Design the base under a robot's steering slide: two per robot, eight a year.

It hangs between two rails, 65 mm apart, from two blocks. Datum is the front block's centre; the rear block is 335 mm behind. Each block is 15 mm thick and has M5 threads in its underside, 18 mm either side of the centreline.

On top it carries, at these distances behind the datum:

- a guide rail, M3 screws on the centreline at 30, 80, 180 and 230 mm
- end stops, M6 on the centreline at 17 and 243 mm
- two limit switches, M3 pairs at 54 and 63 mm, and at 222.5 and 231.5 mm, 20 mm off the centreline

The switches always face the robot's middle, so they change sides between the left and right slides.

Steering puts up to 13 N·m of pitching moment on the guide. Up to 12 mm of depth is free below the blocks. Conditions are dusty.

The slide needs one straight, stiff surface that ties the blocks, guide, stops and switches together. A 350 mm length of 50 × 8 mm 6061-T6 flat bar gives it, with only sawing, drilling and tapping.

The width leaves 7.5 mm to each rail. The length covers the full 15 mm thickness of both blocks. Four 5.5 mm clearance holes take their M5 screws from below.

With the carriage near one end, about 11 of steering's 13 N·m bends the bed on its longer side. Where holes reduce the width to 44 mm, that is 23 MPa. The steel guide rail stiffens the bed further.

Every thread runs right through the bar and no hole is countersunk. Turned over, the bed puts the switch holes on the other side of the centreline, so the same piece serves left and right.

Eight millimetres also leaves room for 6 mm of M3 thread, two diameters, under the guide and switches.

The model, in build123d:

```python
"""Guide bed, as it lies in the right slide. The origin is the middle of its underside; the front block's centre, the brief's datum, is at y = -167.5, and +y runs backward."""

from collections import namedtuple
from math import cos, hypot, radians, sin, sqrt
from build123d import *

Z = Vector(0, 0, 1)
BOTH = (-1, 1)
ON = (Align.CENTER, Align.CENTER, Align.MIN)
PITCH = {3: 0.5, 4: 0.7, 5: 0.8, 6: 1, 8: 1.25}
CLEAR = {3: 3.4, 4: 4.5, 5: 5.5, 6: 6.6, 8: 9}
Drilling = namedtuple("Drilling", "at along d depth tap tap_depth sink recess recess_depth", defaults=(0, 0, 0, 0, 0))


def tapped(at, along, size, depth, through=False):
    return Drilling(at, along, round(size - PITCH[size], 1), depth if through else depth + 3 * PITCH[size], size, depth)


def corners(width, length):
    return [(a * width / 2, b * length / 2) for a in BOTH for b in BOTH]


def polar(radius, angle, z=0):
    return Vector(radius * cos(radians(angle)), radius * sin(radians(angle)), z)


PIVOT_Y = -840
STEER_RANGE = 45  # each way from straight ahead
LEVER_R = 105
NUT_Y, MOTOR_BLOCK_Y, END_BLOCK_Y = -575, -360, -695
BLOCK_T = 15
BED_W, BED_T, BED_L = 50, 8, MOTOR_BLOCK_Y - END_BLOCK_Y + BLOCK_T
BED_Y = (MOTOR_BLOCK_Y + END_BLOCK_Y) / 2
BED_SCREWS = corners(36, BED_L - BLOCK_T)
GUIDE_L = 212
GUIDE_Y = -565
GUIDE_SCREWS = [-100, -50, 50, 100]
STOP_SLEEVE = (6.4, 13, 8)  # end stops keep the carriage on its rail, 9 beyond full lock
END_STOPS = [GUIDE_Y + k * (GUIDE_L + STOP_SLEEVE[1] + 1) / 2 for k in BOTH]
FLAG_W = 14
LINK_L = hypot(LEVER_R, NUT_Y - PIVOT_Y)
LOCKS = [PIVOT_Y + arm.Y + sqrt(LINK_L**2 - arm.X**2) for arm in (polar(LEVER_R, k * STEER_RANGE) for k in BOTH)]
LIMIT_X = 20
LIMIT_SCREWS = (-1, 8)
LIMIT_SPOT, OVERRUN = -9, 3  # the flag's edge reaches a switch's sensing spot this far beyond full lock
LIMIT_Y = [round(y + k * (OVERRUN + FLAG_W / 2) - LIMIT_SPOT, 1) for k, y in zip(BOTH, LOCKS)]
BED_HOLES = [
    *[Drilling((x, y, BED_T), -Z, CLEAR[5], BED_T + 1) for x, y in BED_SCREWS],
    *[tapped((0, GUIDE_Y - BED_Y + y, BED_T), -Z, 3, BED_T, through=True) for y in GUIDE_SCREWS],
    *[tapped((0, y - BED_Y, BED_T), -Z, 6, BED_T, through=True) for y in END_STOPS],
    *[tapped((LIMIT_X, y - BED_Y + v, BED_T), -Z, 3, BED_T, through=True) for y in LIMIT_Y for v in LIMIT_SCREWS],
]


def half_section(outside, bore=None):
    """Half the section of a round piece, from its contours; without a bore it is solid."""
    inside = [(0, outside[0][1]), (0, outside[-1][1])] if bore is None else bore
    with BuildSketch(Plane.XZ) as section:
        Polygon(*[(d / 2, z) for d, z in outside + inside[::-1]], align=None)
    return section.sketch


def drill(holes):
    """Cuts a hole table into the piece that is being built."""
    for h in holes:
        mouth = [(h.sink, 0), (h.d, (h.sink - h.d) / 2)] if h.sink else [(h.d, 0)]
        if h.tap or h.recess:
            wide, deep = h.tap or h.recess, h.tap_depth or h.recess_depth
            mouth = [(wide, 0), (wide, deep), (h.d, deep)]
        contour = list(dict.fromkeys([(0, 0), *mouth, (h.d, h.depth), (0, h.depth + 0.3 * h.d)]))
        revolve(Plane(h.at, z_dir=h.along) * half_section(contour, []), Axis(h.at, h.along), mode=Mode.SUBTRACT)


with BuildPart() as bed:
    Box(BED_W, BED_L, BED_T, align=ON)
    drill(BED_HOLES)

result = bed.part
```
